- Separates neighbouring battery modules, and the end modules from a metal frame and from the springs, in a pack of up to 58.8 V.
- Datum: the pack's axis, y across, z up.
- Module faces: a Ø176 disc cut off at y = ±75, z = 22 and z = -83, with live strips just under the surface.
- Terminal tabs, 14 mm wide, rise to z = 32 at y = ±51.4.
- Four Ø10 bars pass through at y = ±68, z = -35 and 14. On the end sheet, Ø20 washers around them press with 500 N each.
- The pack enters through a Ø180 opening, and a cable lies below z = -85.
- Dry, up to 60 °C near the cells.
- Needed: 72 a year.

The sheet has to cover all live metal on a module's face, so it takes the face's whole outline. Two ears, 20 mm wide, rise to z = 32 behind the tabs, 3 mm wider than the tab on each side. Around each bar the outline swells to Ø20, so that the sheet lies under the whole washer; there it reaches y = 78, still inside the Ø180 opening. The module behind it ends at y = 75 and z = 22, so part of the washer's rim has no backing.

Polypropylene insulates well, takes up hardly any water and cuts cleanly by laser. At 1.5 mm it is stiff enough to handle, and the stack of six costs only 9 mm of length. At the upper bars the module backs about 170 of a washer's 228 mm², less the overhang, the rounded corner and the edge of a strip's recess. The pressure there is 500 / 170 = 2.9 MPa, which the sheet bears; the springs follow what it creeps.

The bar holes are 10.4 mm, so the sheets slide on by hand.

CAD program (build123d, mm):

```python
"""Insulator. Its ears keep the terminal tabs off the metal frame.

Drawn flat: X is the pack's y, Y is its z, and the thickness runs along Z.
"""

import math
from build123d import *

UP = (Align.CENTER, Align.CENTER, Align.MIN)


def cos(degrees):
    return math.cos(math.radians(degrees))


CELL_PITCH = 19.8
COLUMN_PITCH = CELL_PITCH * cos(30)
INSULATOR_T = 1.5
HOLDER_R = 88
HOLDER_W = 150
HOLDER_TOP = 22
HOLDER_FLAT = -83  # a cable passes under it
TAB_TOP = 32
STRIP_Y = [column * COLUMN_PITCH for column in (-3, -1, 1, 3)]
BAR_HOLE = 10.4
RAIL_Y = 68
ROD_Z = (-35, 14)
RODS = [(y, z) for z in ROD_Z for y in (-RAIL_Y, RAIL_Y)]
DISC_D = 20


def bore(spots, d, z=0, depth=400):
    """Plain holes along Z, from z upward."""
    with Locations(*[(x, y, z) for x, y in spots]):
        Cylinder(d / 2, depth, align=UP, mode=Mode.SUBTRACT)


def holder_sketch():
    with BuildSketch() as sketch:
        Circle(HOLDER_R)
        with Locations((0, HOLDER_TOP)):
            Rectangle(HOLDER_W, HOLDER_TOP - HOLDER_FLAT, align=(Align.CENTER, Align.MAX), mode=Mode.INTERSECT)
        fillet(sketch.vertices(), 6)
    return sketch.sketch


with BuildPart() as sheet:
    with BuildSketch():
        add(holder_sketch())
        with Locations(*[(way * STRIP_Y[3], TAB_TOP) for way in (-1, 1)]):
            RectangleRounded(20, 20, 2, align=(Align.CENTER, Align.MAX))
        with Locations(*RODS):
            Circle(DISC_D / 2)
    extrude(amount=INSULATOR_T)
    bore(RODS, BAR_HOLE)

result = sheet.part
```
